- Holds the pilot's camera of a racing quadcopter and lets it be tilted by hand, from level to 25° up.
- Datum: mounting floor z 0, below the tilt axis at y 0; nose −y; mm.
- Camera body: 28.6 wide, 19.6 high, from y −7 to +9 about an axis at z 14.2. M2 threads in both sides, on the axis.
- A friction washer, 1.2 thick and 8 across, lies on each side and is clamped by the pivot screws.
- Floor: two M2 threads at (±9,−1); screw heads 3.5 wide, 1.3 high.
- This part must stop the camera at level.
- Load: 14 g, at 5 g in landings and more in crashes.
- 3,000 a year.

Two cheeks, a base and a stop can all come from one strip, so I laser-cut and bend 1.2 mm aluminium 5052-H32, which folds well at the 1.5 mm inside radius. A moulded bracket would creep under the pivot screws and lose the friction.

The cheeks stand 31.0 mm apart: camera plus two washers, with no gap to pull in. They are 8 mm wide, to match the washers, and rounded about the pivot.

A lip 10 mm wide is bent up in front. Only 3.3 mm of its blank lies beyond the bend line, too little to reach the shoulder of the usual 8 mm V-die, 4 mm away, so the lip must be folded in a wiping die. It ends at z = 4.4, exactly the level camera's underside, so the nose can't drop lower. At 25° the camera's rear edge stays above z = 1.5, leaving at least 0.3 mm over the base. With the screws 1 mm ahead of the axis, their heads clear the sloping underside by at least 0.5 mm.

CAD program (FreeCAD, mm):

```python
"""Camera bracket."""

import math

import FreeCAD as App
import Part
from FreeCAD import Vector

PLATE_Z, PLATE_T = 17, 2
RAIL_Z = PLATE_Z + PLATE_T
M2_CLEAR = 2.2
CAMERA_Y = -78
CAMERA_Z = 33.2
CAMERA_W = 28.6
CAMERA_H = 19.6
LIP_W = 10
LIP_H = CAMERA_Z - CAMERA_H / 2 - RAIL_Z
BRACKET_T, BRACKET_W, BRACKET_BEND, BRACKET_BOLT, DAMPER_T = 1.2, 8, 1.5, (9, -79), 1.2  # hard friction washers, clamped by the pivots
SIDES = (1, -1)


def whole(half):
    """A symmetric outline from its left half."""
    return [*half, *[(-p[0], *p[1:]) for p in half[::-1] if p[0]]]


def profile(points):
    """A face through (x, y) corners; a third number rounds its square corner."""
    corners = [Vector(p[0], p[1], 0) for p in points]
    starts, ends, arcs = [], [], []
    for i, corner in enumerate(corners):
        start = end = corner
        arc = None
        if len(points[i]) > 2:
            radius = points[i][2]
            back = (corners[i - 1] - corner).normalize() * radius
            ahead = (corners[(i + 1) % len(corners)] - corner).normalize() * radius
            start, end = corner + back, corner + ahead
            middle = corner + (back + ahead) * (1 - math.sqrt(0.5))
            arc = Part.Arc(start, middle, end).toShape()
        starts.append(start)
        ends.append(end)
        arcs.append(arc)
    edges = []
    for i, arc in enumerate(arcs):
        edges.append(Part.LineSegment(ends[i - 1], starts[i]).toShape())
        if arc:
            edges.append(arc)
    return Part.Face(Part.Wire(edges))


def prism(points, width):
    """A profile extruded along z, half the width each way."""
    return profile(points).translated(Vector(0, 0, -width / 2)).extrude(Vector(0, 0, width))


BRACKET_IN = CAMERA_W / 2 + DAMPER_T

height, out = CAMERA_Z - RAIL_Z, BRACKET_IN + BRACKET_T
section = whole([(out, 0, BRACKET_BEND + BRACKET_T), (out, height + BRACKET_W), (BRACKET_IN, height + BRACKET_W),
                 (BRACKET_IN, BRACKET_T, BRACKET_BEND)])
bracket = prism(section, BRACKET_W).rotated(Vector(0, 0, 0), Vector(1, 0, 0), 90)

# round ends of the arms
r = BRACKET_W / 2
sides = Part.makePolygon([Vector(-out, -r, height), Vector(-out, -r, -height),
                          Vector(-out, r, -height), Vector(-out, r, height)])
top = Part.Arc(Vector(-out, r, height), Vector(-out, 0, height + r), Vector(-out, -r, height)).toShape()
outline = Part.Face(Part.Wire([*sides.Edges, top]))
bracket = bracket.common(outline.extrude(Vector(2 * out, 0, 0)))
bracket = bracket.cut(Part.makeCylinder(M2_CLEAR / 2, 2 * out, Vector(-out, 0, height), Vector(1, 0, 0)))

lip = -BRACKET_W / 2 - BRACKET_BEND  # the camera lies on the lip when it looks straight ahead
lip_solid = prism([(0, 0), (0, BRACKET_T), (lip, BRACKET_T, BRACKET_BEND), (lip, LIP_H), (lip - BRACKET_T, LIP_H),
                   (lip - BRACKET_T, 0, BRACKET_BEND + BRACKET_T)], LIP_W)
# x to y, y to z, z to x
bracket = bracket.fuse(lip_solid.rotated(Vector(0, 0, 0), Vector(1, 1, 1), 120)).removeSplitter()

for s in SIDES:
    bolt = Vector(s * BRACKET_BOLT[0], BRACKET_BOLT[1] - CAMERA_Y, 0)
    bracket = bracket.cut(Part.makeCylinder(M2_CLEAR / 2, BRACKET_T, bolt))

result = bracket.removeSplitter()
Part.show(result)
```
